A prosthetic thumb swings by hand between two positions, and this is the shaft it swings on. It has to come out for service.

The palm is cast aluminium with two lugs. From the wrist face, the rear lug is solid from 0 to 4 mm and may be drilled and tapped through, but the wrist plate's rim, 3.5 mm behind 0, bars the way in from there. The front lug runs from 34 to 38.5 mm and has a 4.5 mm hole. Ahead of it is a channel 6.6 mm across, which is your only access.

On the shaft ride the thumb's root, bored 4.5 mm, from 4.5 to 19 mm, and a sliding detent cam with the same bore, which a spring presses back. The lugs are thin, and the swing must never stiffen because somebody overtightened the shaft.

The thumb's pad can push with 40 N, square to the shaft, 95 mm ahead of the rear lug. Grease is present. 1,000 a year.

Tightening must not squeeze the lugs, so I use a shoulder bolt. An M3 thread enters the rear lug and the shank's shoulder seats on that lug's face at 4 mm. The head ends up 0.1 mm clear of the front lug, where the shank only lies in its hole. However hard the bolt is turned, nothing is drawn together.

The shank is 4.46 mm across, a running fit in the 4.5 mm bores. The 40 N push gives 40 x 95 / 32 = 118 N at the front lug and about 2,030 N mm where the thumb's root ends. That is 2,030 / 8.7 = 233 MPa, enough to bend soft stainless. So the bolt is turned from 420, quenched and tempered, and the shank ground, which also gives the cam a hard surface to slide on.

A relief 1.1 mm wide behind the thread lets the shoulder seat fully. Nothing in the bolt's shape keeps it from unscrewing as the thumb's root rubs on the shank at every swing. So the thread and its hole are wiped free of grease, and the bolt goes in with medium-strength thread locker, which a screwdriver still undoes for service. The head is 6 mm across with a 0.8 mm slot, so it passes down the channel. The tip stops 0.1 mm short of the wrist face.

The part in build123d (millimetres):

```python
"""Pivot bolt. A shoulder bolt: it seats on the rear lug and only lies in the front one, so it can't draw them together."""

from build123d import *

LUGS = (4, 34, 38.5)
BOLT_D = 4.5
BOLT_HEAD = (6, 2.5)
BOLT_SLOT = (0.8, 1.2)
BOLT_THREAD = 3
BOLT_RELIEF = (2.3, 1.1)


def turned(profile):
    """A turned piece about Z, from its outline (radius, z)."""
    with BuildPart() as piece:
        with BuildSketch(Plane.XZ):
            add(Face(Wire.make_polygon(profile)))
        revolve(axis=Axis.Z)
    return piece.part


BOLT_R, BOLT_TIP, BOLT_NECK = (BOLT_D - 0.04) / 2, 0.1, LUGS[2] + 0.1
BOLT_END = BOLT_NECK + BOLT_HEAD[1]
PIVOT_BOLT = [(0, BOLT_TIP), (1.1, BOLT_TIP), (BOLT_THREAD / 2, BOLT_TIP + 0.4), (BOLT_THREAD / 2, LUGS[0]), (BOLT_R, LUGS[0]), (BOLT_R, BOLT_NECK),
              (BOLT_HEAD[0] / 2, BOLT_NECK), (BOLT_HEAD[0] / 2, BOLT_END - 0.3), (BOLT_HEAD[0] / 2 - 0.3, BOLT_END), (0, BOLT_END)]

(neck, width), (slot, deep) = BOLT_RELIEF, BOLT_SLOT
with BuildPart() as bolt:
    add(turned(PIVOT_BOLT))
    with BuildSketch(Plane.XY.offset(LUGS[0])):
        Circle(BOLT_R)
        Circle(neck / 2, mode=Mode.SUBTRACT)
    extrude(amount=-width, mode=Mode.SUBTRACT)
    with Locations((0, 0, BOLT_END)):
        Box(10, slot, 2 * deep, mode=Mode.SUBTRACT)

result = bolt.part
```
